- Closes the battery opening in a robot's deck. Officers open it in the field, in gloves and without tools.
- Datum: the deck's top face, at the battery's centre.
- Battery: 150 mm across the robot, 72 mm along it, 1.7 kg. Its top stands 4 mm above the deck, and it must not jump on stairs.
- Other openings to cover: finger notches to 53 mm ahead of and behind the centre, and a plug opening to 90 mm ahead.
- Deck threads: M4, 88 mm to each side at 53 mm behind; 84 mm to each side at 99 mm ahead.
- Seal: 1.5 mm foam, to be squeezed to 1 mm.
- Room: posts 96 mm to each side, the deck's edge 62 mm behind, sockets from 120 mm ahead, and the folded arm 38 mm above the deck. The cover leaves rearward between the posts.
- Rain and hosing.
- 30 a year.

The cover is a shallow box, 190 × 166 mm and 30 mm high, which passes between the posts and under the arm. At 30 a year it is printed in PA12, so niches and ribs cost no tooling. Top and walls are 3 mm thick.

Each thumb screw stands in a round niche of 42 mm, open at the cover's edge, with room for a gloved finger and thumb. The niche floor is 4 mm above the deck, and a small recess there takes an O-ring under the screw's head.

Round each screw an 8 mm stop reaches down to the deck. The box itself ends 1 mm above it, so the foam is always squeezed by the same amount, however hard the screws are turned.

Ribs come down from the top to 7.5 mm above the deck. A 5 mm foam pad under them meets the battery's top at 4 mm and is squeezed by 1.5 mm, which holds the battery down.

The uneven screw spacing lets the cover go on one way only.

The model, in build123d:

```python
"""Battery cover. x points right, y forward, z up; the origin lies in the deck's top face, 2 mm ahead of the battery's centre."""

from build123d import *

def grid(us, vs):
    return [(u, v) for u in us for v in vs]


def both(size, middle=0):
    return middle - size, middle + size


GASKET = 1
GASKET_STOP = 8
BATTERY_Y = -2
BATTERY_PAD, PAD_SEAT = (72, 36, 5), 7.5
COVER_HALF, COVER_Y, COVER_HEIGHT = 95, (-62, 104), 30
COVER_SCREWS = grid(both(88), (-55,)) + grid(both(84), (97,))  # the front pair stands closer: the cover fits one way only
NICHE = 42
CUT = Mode.SUBTRACT
DOWN = (Align.CENTER, Align.CENTER, Align.MAX)
WAYS = {"+x": (1, 0, 0), "-x": (-1, 0, 0), "+y": (0, 1, 0), "-y": (0, -1, 0), "+z": (0, 0, 1), "-z": (0, 0, -1)}
CENTRE = [(0, 0)]


def frame(origin, z, x):
    return Location(Plane(origin, x_dir=WAYS.get(x, x), z_dir=WAYS.get(z, z)))


def on(side, level, points=CENTRE):
    """Places on the face that looks toward side; a point gives the two other coordinates in their order."""
    k = "xyz".index(side[1])
    return [frame((*p[:k], level, *p[k:]), side, "+y" if k == 0 else "+x") for p in points]


def across(axis, level):
    return {"x": Plane.YZ.offset(level), "y": Plane.XZ.offset(-level), "z": Plane.XY.offset(level)}[axis]


def block(xs, ys, zs, radius=0, axis="z", mode=Mode.ADD):
    """A rectangle, with rounded corners if radius is given, extruded along axis."""
    spans = [xs, ys, zs]
    start, end = spans.pop("xyz".index(axis))
    (u0, u1), (v0, v1) = spans
    with BuildSketch(across(axis, start)) as face:
        with Locations(((u0 + u1) / 2, (v0 + v1) / 2)):
            Rectangle(abs(u1 - u0), abs(v1 - v0))
        if radius:
            fillet(face.vertices(), radius)
    extrude(face.sketch, end - start, dir=WAYS["+" + axis], mode=mode)


def disc(d, span, hole=0, points=CENTRE, axis="z", mode=Mode.ADD):
    with BuildSketch(across(axis, span[0])) as face:
        with Locations(*points):
            Circle(d / 2)
            if hole:
                Circle(hole / 2, mode=CUT)
    extrude(face.sketch, span[1] - span[0], dir=WAYS["+" + axis], mode=mode)


def drill(places, d, depth):
    with Locations(*places):
        Cylinder(d / 2, depth, align=DOWN, mode=CUT)


def cover_hollow():
    """The room inside the battery cover, which goes round the niches of its thumb screws."""
    with BuildSketch() as room:
        with Locations((0, sum(COVER_Y) / 2)):
            Rectangle(2 * COVER_HALF - 6, COVER_Y[1] - COVER_Y[0] - 6)
        with Locations(*COVER_SCREWS):
            Circle(NICHE / 2 + 3, mode=CUT)
    extrude(room.sketch, COVER_HEIGHT - 3, mode=CUT)


with BuildPart() as cover:
    block(both(COVER_HALF), COVER_Y, (GASKET, COVER_HEIGHT), 6)
    fillet(cover.edges().group_by(Axis.Z)[-1], 3)
    cover_hollow()
    disc(GASKET_STOP, (0, GASKET), points=COVER_SCREWS)
    block(both(BATTERY_PAD[0] / 2), both(BATTERY_PAD[1] / 2, BATTERY_Y), (PAD_SEAT, COVER_HEIGHT - 3), 6)
    for x in (-23, 0, 23):
        block(both(9, x), both(BATTERY_PAD[1] / 2 - 4, BATTERY_Y), (PAD_SEAT, COVER_HEIGHT - 3), 2, mode=CUT)
    disc(NICHE, (4, COVER_HEIGHT), points=COVER_SCREWS, mode=CUT)
    drill(on("+z", 4, COVER_SCREWS), 4.5, 4)
    drill(on("+z", 4, COVER_SCREWS), 7.8, 1.2)

result = cover.part
```
